- Holds the rubber buffer that ends the upward travel of a vertical lift.
- Stands on a flat steel plate that rises with the lift. At the top of travel, the fixed frame's underside is 167 mm above this plate.
- The buffer is 40 mm in diameter and 30 mm high, with an M8 stud 8 mm long. It must just touch the frame at that point.
- Room round the post's axis: 32 mm to the lift's tube on one side, 38 mm to folded bellows on the other.
- Load: the lift's drive can push up with 5.5 kN.
- Painted steelwork, indoors. 40 a year.

167 mm less the 30 mm buffer leaves 137 mm, and that is the post's length. I saw it from 30 mm round S235 bar and weld it to the plate. A bolted foot would only add a flange, screws and threads in the plate.

At 5.5 kN the bar carries 5,500 / 707 = 8 MPa, so strength doesn't set the diameter. 30 mm supports most of the buffer's base and still stands 17 mm off the tube. Solid bar also lets me tap the M8 straight into the end. The thread is 12 mm deep for the 8 mm stud, so the buffer seats on the face before the stud bottoms.

CAD program (CadQuery, mm):

```python
"""Stop post."""

import math
import cadquery as cq

BASE_LEVEL = 772  # a common height for the levels below; it cancels out of the post's length
PITCH = {3: 0.5, 4: 0.7, 5: 0.8, 6: 1, 8: 1.25, 10: 1.5, 12: 1.75}
TAP_DRILL = {3: 2.5, 4: 3.3, 5: 4.2, 6: 5, 8: 6.8, 10: 8.5, 12: 10.2}
DRILL_POINT = 140
RISER_THICK = 20
PLATE_THICK = 30
PLATE_LEVEL = BASE_LEVEL + RISER_THICK
CARRIAGE_LEVEL = BASE_LEVEL + 217
BUFFER = (40, 30)
STOP_POST_D = 30


def tapped(d, depth):
    """A blind thread, over its tap drill's hole."""
    r, floor = TAP_DRILL[d] / 2, -depth - 2 * PITCH[d]
    tip = floor - r / math.tan(math.radians(DRILL_POINT / 2))
    return (
        cq.Workplane("XZ")
        .polyline([(0, 0), (d / 2, 0), (d / 2, -depth), (r, -depth), (r, floor), (0, tip)])
        .close()
        .revolve(360, (0, 0), (0, 1))
    )


LIFT_BELLOWS_HEIGHT = CARRIAGE_LEVEL - PLATE_LEVEL - PLATE_THICK
STOP_POST = LIFT_BELLOWS_HEIGHT - BUFFER[1]

post = (
    cq.Workplane("XY")
    .circle(STOP_POST_D / 2)
    .extrude(STOP_POST)
    .cut(tapped(8, 12).translate((0, 0, STOP_POST)))
)

result = post
```
